This arm joins a malt mill's shaft to its hand grip, 140 mm between axes. The shaft is 11.96 mm in diameter with a flat 5 mm from its axis; in the flat is a pocket 6.1 mm wide and 4 deep for the end of an M6 screw, which must drive the shaft. Take the crossing of the pocket's and the shaft's axes as datum. The grip's axle has a 15 mm collar that bears on the arm 6 mm outward of it, and an 8 mm stud, its end chamfered 1 mm, that reaches 19 mm back from there. A 1.6 mm washer and an M8 lock nut, 9.2 mm high, go on the stud and are tightened with a 13 mm socket. At the top of the turn the hopper's wall lies 21.5 mm inward, level with the stud, and leans closer above, 19.5° from upright. A stalled mill puts 150 N on the grip, 53 mm outward. The arm must come off for a drill; 3,000 a year.

The stall load is 150 N × 140 mm = 21 N m. A straight bar of 6061-T6, 26 × 12 mm, carries it with about 32 MPa at its weakest section, through the shaft's bore and the screw's hole. It is milled from flat bar with round ends, and its edges are chamfered for the hand.

The M6 thread runs from one edge to the 12 mm bore, 7 mm long, at mid-thickness, so the screw meets the pocket squarely. Backing it out frees the arm for the drill.

The hopper decides the other end. With the nut on the arm's inner face, the stud would have to be 6 mm longer and would pass the wall by only 1.3 mm. So a recess 20 mm wide and 6 deep sinks washer and nut. The present stud then reaches 2.2 mm past the nut and clears the hopper by 7 mm. The recess takes a 13 mm socket, and 6 mm of arm remains under the washer.

The part in CadQuery (millimetres):

```python
"""Arm. The shaft's axis is the z axis, pointing outward; the inner face is at z = 0 and the brief's datum at z = 6."""

import cadquery as cq

BOLT_D = 6
SHAFT_D = 12
EDGE = 0.5
CRANK_R, ARM_W, ARM_T = 140, 26, 12
AXLE_HOLE = 8.1
NUT_RECESS_D, NUT_RECESS_DEPTH = 20, 6  # sinks the washer and lock nut clear of the hopper, and takes a 13 mm socket

arm = (
    cq.Workplane("XY")
    .center(CRANK_R / 2, 0)
    .slot2D(CRANK_R + ARM_W, ARM_W)
    .extrude(ARM_T)
    .faces("|Z")
    .edges()
    .chamfer(EDGE)
    .faces(">Z")
    .workplane(origin=(0, 0, 0))
    .hole(SHAFT_D)
)
bolt_hole = cq.Workplane("XZ", origin=(0, 0, ARM_T / 2)).circle(BOLT_D / 2).extrude(ARM_W)
arm = (
    arm.cut(bolt_hole)
    .faces("<Z")
    .workplane(origin=(CRANK_R, 0, 0))
    .cboreHole(AXLE_HOLE, NUT_RECESS_D, NUT_RECESS_DEPTH)
)

result = arm
```
